- Two of these bars carry a welding robot's base on a welded floor stand. Each is welded to a 15 mm mild steel deck.
- Datum: the middle of the bar's upper face. Two M16 bolts come down at 130 mm to either side along the bar and reach 28 mm below the face.
- The robot's foot is rounded to a 23.5 mm radius about each bolt.
- An 8 mm locating pin enters 12 mm deep, 104 mm along the bar from the middle and 10 mm to one side of the bolts' line.
- The robot tilts its base with up to 2.8 kNm. Across the diagonal of the 260 mm bolt square, that lifts one bolt with 7.6 kN.
- Both bars must offer one common plane after welding.
- Dry indoor workshop; 800 a year.

Welding pulls the deck out of flat, so the seats can only be finished afterwards. I saw S235 flat bar of 90 x 40 mm to 360 mm; it welds readily to the deck. On the finished stand both bars are faced in line, which takes 2 mm off and leaves 38 mm.

The M16 threads go right through. The bolts engage for 28 mm, 1.75 diameters, and still have 10 mm of bar below them. Against 7.6 kN that is ample.

The pin hole is reamed to 8 mm, 14 mm deep, so the 12 mm pin end never bottoms. It is cut in the same set-up as the threads, which keeps pin and bolts in register.

A width of 90 mm reaches 21.5 mm past the foot's rounded edge and keeps the welds away from the seat. The upper edges are broken by 0.4 mm for the hands.

The model, in OpenSCAD:

```openscad
// Seat bar. The origin is the middle of its underside, on the deck; the brief's datum, the middle of the upper face, lies at z = 38.

$fn = 96;

EDGE_BREAK = 0.4;  // on cut edges that a hand meets
DRILL_POINT = 140;

DOWEL = 8;
BASE_BOLTS = [[130, 130], [-130, 130]];
BASE_PINS = [[-104, 140]];
SEAT_LENGTH = 360;
SEAT_WIDTH = 90;
SEAT_HEIGHT = 38;
SEAT_Y = 130;
THREAD = 16;
PIN_DEPTH = 14;
over = 0.2;

module seat_blank() {
    hull() {
        translate([-SEAT_LENGTH / 2, -SEAT_WIDTH / 2, 0])
            cube([SEAT_LENGTH, SEAT_WIDTH, SEAT_HEIGHT - EDGE_BREAK]);
        translate([-SEAT_LENGTH / 2 + EDGE_BREAK, -SEAT_WIDTH / 2 + EDGE_BREAK, 0])
            cube([SEAT_LENGTH - 2 * EDGE_BREAK, SEAT_WIDTH - 2 * EDGE_BREAK, SEAT_HEIGHT]);
    }
}

// A reamed hole down from z = 0; depth is that of the full diameter.
module reamed_hole(d, depth) {
    drill = d - 0.2;
    drilled = depth + 1;
    point = drill / 2 / tan(DRILL_POINT / 2);
    rotate_extrude()
        polygon([
            [0, -drilled - point],
            [drill / 2, -drilled],
            [drill / 2, -depth],
            [d / 2, -depth],
            [d / 2, over],
            [0, over]
        ]);
}

module seat_bar() {
    difference() {
        seat_blank();

        // hold-down threads
        for (bolt = BASE_BOLTS)
            translate([bolt[0], 0, -over])
                cylinder(d = THREAD, h = SEAT_HEIGHT + 2 * over);

        // locating pin
        translate([BASE_PINS[0][0], BASE_PINS[0][1] - SEAT_Y, SEAT_HEIGHT])
            reamed_hole(DOWEL, PIN_DEPTH);
    }
}

seat_bar();
```
